- What it does: covers the upper end of a robot's controller board and carries a four-key stick-on keypad there. One a year.
- Datum: the middle of the board's back face, X along the board, Z out of that face. The board is 108 × 62 mm and 1.2 mm thick, so its upper end is at X −54. Its parts are on the other side.
- Keypad: 20 × 69 mm, centred at X −57.5, facing +Z. Its five pins, 2.54 mm apart, enter the board in a row across it at X −44.
- Screws: M2, through the board at X −40, Y ±20.
- A display begins at X −26.
- Load: a finger's push, about 5 N.
- Indoors; pupils handle it.

The keypad reaches 13.5 mm past the board's end, so it needs a flat of its own. I make a hollow cap that slips over that end, with a top 25 mm long and 76 mm wide, enough for the 20 × 69 mm pad.

The cap is sintered in PA12 with 1.5 mm walls. Its whole side toward the board is open, which lets the loose powder out and the board in. The board reaches 11 mm inside and lies under the top wall. The keys' centre line is only 3.5 mm beyond the board's edge, so a 5 N push bends the wall with under 20 N mm.

The cap is 19 mm deep and tapers toward its foot, with 3 mm radii on the outer corners for pupils' hands. A tongue 50 mm wide runs on to X −36.5, clear of the display, and takes the two M2 screws in 2.4 mm holes. A slot 3 mm wide lets the keypad's pins through to the board.

CAD program (CadQuery, mm):

```python
"""Keypad housing. It caps the controller board's upper end and carries the keypad; XY is the board's back, the origin its middle."""

import cadquery as cq

SCREW_CLEAR = 2.4
PITCH = 2.54
KEYPAD_TAIL = -44
KEY_SLOT = 3.0
KEY_HOUSING = (76.0, 19.0, 1.5)  # length, depth and wall
KEY_HOUSING_X, KEY_TONGUE = (-68, -56, -43, -36.5), 50.0  # along the controller board: its outer edge, foot and mouth, and the end of the tongue that is screwed on
KEY_SCREWS = [(-40, -20), (-40, 20)]

length, deep, wall = KEY_HOUSING
outer, foot, mouth, tongue = KEY_HOUSING_X

housing = (
    cq.Workplane("XZ")
    .polyline([(outer, wall), (foot, wall - deep), (mouth, wall - deep), (mouth, wall)])
    .close()
    .extrude(length / 2, both=True)
    .faces("<X")
    .edges("not |Y")
    .fillet(2 * wall)
    .faces(">X")
    .shell(-wall)
)
tab = (
    cq.Workplane("XY", origin=(mouth, 0, 0))
    .rect(2 * (tongue - mouth), KEY_TONGUE)
    .extrude(wall)
    .edges("|Z")
    .fillet(wall)
)
slot = (
    cq.Workplane("XY", origin=(KEYPAD_TAIL, 0, 0))
    .slot2D(5 * PITCH + KEY_SLOT, KEY_SLOT, 90)
    .extrude(wall)
)
screws = cq.Workplane("XY").pushPoints(KEY_SCREWS).circle(SCREW_CLEAR / 2).extrude(wall)

result = housing.union(tab).cut(slot).cut(screws)
```
